- Carries the neck of a pin-built desk lamp: it ties a post column to a frame that stands at right angles to it.
- Measured from the part's centre, x up the post:
  - column face at z = -4, two friction pins along z at x = -8 and 8
  - frame face at y = -4, two friction pins along y at x = 0 and 16
- Friction pins are 4.8 mm, with a 5.6 mm collar reaching 0.85 mm past the joint plane and lips that open to 5.5 mm from 7.15 mm past it. They draw out at about 26 N.
- One part serves the left and the right column.
- Worst load: a tilting moment of 320 N·mm from the frame, which pulls at the lower frame pin and presses at the part's upper end.
- Other building pieces use the same 8 mm grid.
- 20,000 a year, for indoor use.

The two neighbours need holes in two directions, so the holes alternate along a 39.8 mm bar of 7.8 x 7.8 mm: three along y at x = -16, 0 and 16, two along z at x = -8 and 8. The row is symmetrical, so one part fits both columns. The hole at x = -16 stays free for building.

ABS is moulded with the z holes along the pull and the y holes on two slides. Every hole has a 6 mm counterbore at each end, for the collar or the lips.

The bar's upper end lies 19.9 mm from the lower frame pin. The moment pulls that pin with 320 x 19.9 / (19.9² + 3.9²) = 15 N, under its 26 N.

Saddle-shaped pockets over the three inner holes follow a 3.6 mm radius round each bore. They leave about 1.2 mm of wall there instead of a solid block.

The model, in CadQuery:

```python
"""Cross beam 5."""

import math
import cadquery as cq

PITCH = 8
BEAM_T = 7.8
HALF = BEAM_T / 2
HOLE_D = 4.84                                # at its narrowest; draft opens it to 4.9
BORE_D, BORE_T = 6, 0.8
RING_R = 3.6
SADDLE_L, SADDLE_W, SADDLE_DEPTH = 7, 5, 1.6  # pockets over a cross hole
DRAFT = 0.5


def row(count):
    """Places of a row of holes about its middle."""
    return [(k - (count - 1) / 2) * PITCH for k in range(count)]


def core(diameter, length):
    """A drafted round core along z, with that diameter at its tip on z = 0."""
    return cq.Solid.makeCone(diameter / 2, diameter / 2 + length * math.tan(math.radians(DRAFT)), length)


def pin_hole():
    """The pin hole along z, with a counterbore at each end."""
    bore = core(BORE_D, BORE_T + 0.1).translate(cq.Vector(0, 0, HALF - BORE_T))
    return cq.Workplane(obj=core(HOLE_D, HALF)).union(bore).mirror("XY", union=True)


def saddle_pockets():
    """The pockets in the upper and lower faces over a hole along y."""
    ring = cq.Workplane("XZ").circle(RING_R).extrude(PITCH / 2, both=True)
    return (
        cq.Workplane("XY")
        .workplane(offset=HALF - SADDLE_DEPTH)
        .rect(SADDLE_L, SADDLE_W)
        .extrude(SADDLE_DEPTH + 0.1)
        .cut(ring)
        .mirror("XY", union=True)
    )


def turned(tool):
    """The tool turned a quarter about the beam's length."""
    return tool.rotate((0, 0, 0), (1, 0, 0), 90)


holes = 5

along_y = row(holes)[::2]
along_z = row(holes)[1::2]
hole = pin_hole()
pockets = saddle_pockets()

drafted = (
    cq.Workplane("XY")
    .rect((holes + 1) * PITCH, BEAM_T)
    .extrude(PITCH, both=True, taper=DRAFT)
)
piece = (
    cq.Workplane("XZ")
    .slot2D((holes - 1) * PITCH + BEAM_T, BEAM_T)
    .extrude(PITCH, both=True)
    .intersect(drafted)
)
for x in along_z:
    piece = piece.cut(hole.translate((x, 0, 0)))
    piece = piece.cut(turned(pockets).translate((x, 0, 0)))
for x in along_y:
    piece = piece.cut(turned(hole).translate((x, 0, 0)))
for x in along_y[1:-1]:
    piece = piece.cut(pockets.translate((x, 0, 0)))

result = piece
```
